Inside a robot's elbow, motor leads of 5 to 7 mm run alongside a spinning tube and must never touch it. Design the guard between them.

Use the tube's axis as centre and the inner face of the rear plate as zero, looking along the tube toward the plate. The tube is 63 mm in diameter and turns at up to 3,750 rpm. At 121 mm from the plate, the screw heads of its 84 mm flange begin. Five leads of 5 and 6 mm enter through a 24 mm hole in the plate, centred 52 mm left and 20 mm up. Four more, of 5 to 7 mm, go down past the tube to the motors below, 75 to 105 mm from the plate. Beside the tube, all stay on the left. The plate offers two M4 threads, 52 mm left, at 2 and 22 mm below centre. A motor lies under the tube, its top 36 mm below centre.

The only load is the leads leaning on it. Some grease mist, no spatter. 400 pieces a year.

The leads only lean on it, so 1.5 mm DC01 is stiff enough: laser-cut, deburred, bent once to an L and zinc plated against rust.

The long leg stands 35.5 mm left of the axis, which leaves 4 mm to the tube and the rest of the space to the leads. It reaches from 29 mm below centre, 7 mm above the motor, to 40 mm above, so it covers the tube's full height on the leads' side but for its lowest 2.5 mm. It ends 118 mm from the plate, 3 mm short of the turning screw heads, and its free corners are rounded to 8 mm so that they do not cut a lead. The leads also cross its straight edges, which the laser leaves sharp enough to cut them, so all edges of the blank are deburred and broken by 0.3 mm before it is bent and plated.

The foot turns away from the tube and takes both M4 screws. It stops 5 mm above centre, because the lead hole's edge begins at 8 mm; the wall carries on upward past the hole. There it starts 6 mm from the plate, and in that length no lead from the hole can bend the 12 mm across to the tube.

The part in FreeCAD (millimetres):

```python
"""Lead guard. X runs along the tube's axis, away from the plate, whose inner face lies at x = 38; left is -Y and up is +Z."""

import FreeCAD as App
import Part
from FreeCAD import Vector

CLEAR = {3: 3.4, 4: 4.5, 5: 5.5, 6: 6.6, 8: 9, 10: 11}

BARREL_REAR = 38
LEAD_GUARD_T, LEAD_GUARD_Y, LEAD_GUARD_Z, LEAD_GUARD_END, LEAD_GUARD_FOOT = 1.5, -35.5, (-29, 40), 156, (-59, 5)  # keeps the leads in the barrel off the drive tube
LEAD_GUARD_SPOTS = [(-52, -22), (-52, -2)]


def fillet_at(shape, r, spots):
    """Rounds the edges whose middles lie at the spots."""
    edges = [e for e in shape.Edges if any(e.CenterOfMass.distanceToPoint(s) < 1e-4 for s in spots)]
    return shape.makeFillet(r, edges)


t, x, y, (low, high), (toe, foot_top) = LEAD_GUARD_T, BARREL_REAR, LEAD_GUARD_Y, LEAD_GUARD_Z, LEAD_GUARD_FOOT
wall_from = x + 4 * t

# all edges are broken by 0.3 mm before it is bent; the break is undrawn
corners = [(x, toe), (x, y), (wall_from, y), (wall_from, y - t), (x + t, y - t), (x + t, toe)]
outline = Part.makePolygon([Vector(u, v, low) for u, v in corners + corners[:1]])
foot = Part.Face(outline).extrude(Vector(0, 0, foot_top - low))
foot_mid = (low + foot_top) / 2
foot = fillet_at(foot, 2 * t, [Vector(x, y, foot_mid)])
foot = fillet_at(foot, t, [Vector(x + t, y - t, foot_mid)])

wall = Part.makeBox(LEAD_GUARD_END - wall_from, t, high - low, Vector(wall_from, y - t, low))
wall = fillet_at(wall, 8, [Vector(u, y - t / 2, v) for u, v in [(LEAD_GUARD_END, low), (LEAD_GUARD_END, high), (wall_from, high)]])

guard = foot.fuse(wall).removeSplitter()
holes = [Part.makeCylinder(CLEAR[4] / 2, t + 2, Vector(x - 1, v, w), Vector(1, 0, 0)) for v, w in LEAD_GUARD_SPOTS]
guard = guard.cut(holes)

result = guard
Part.show(result)
```
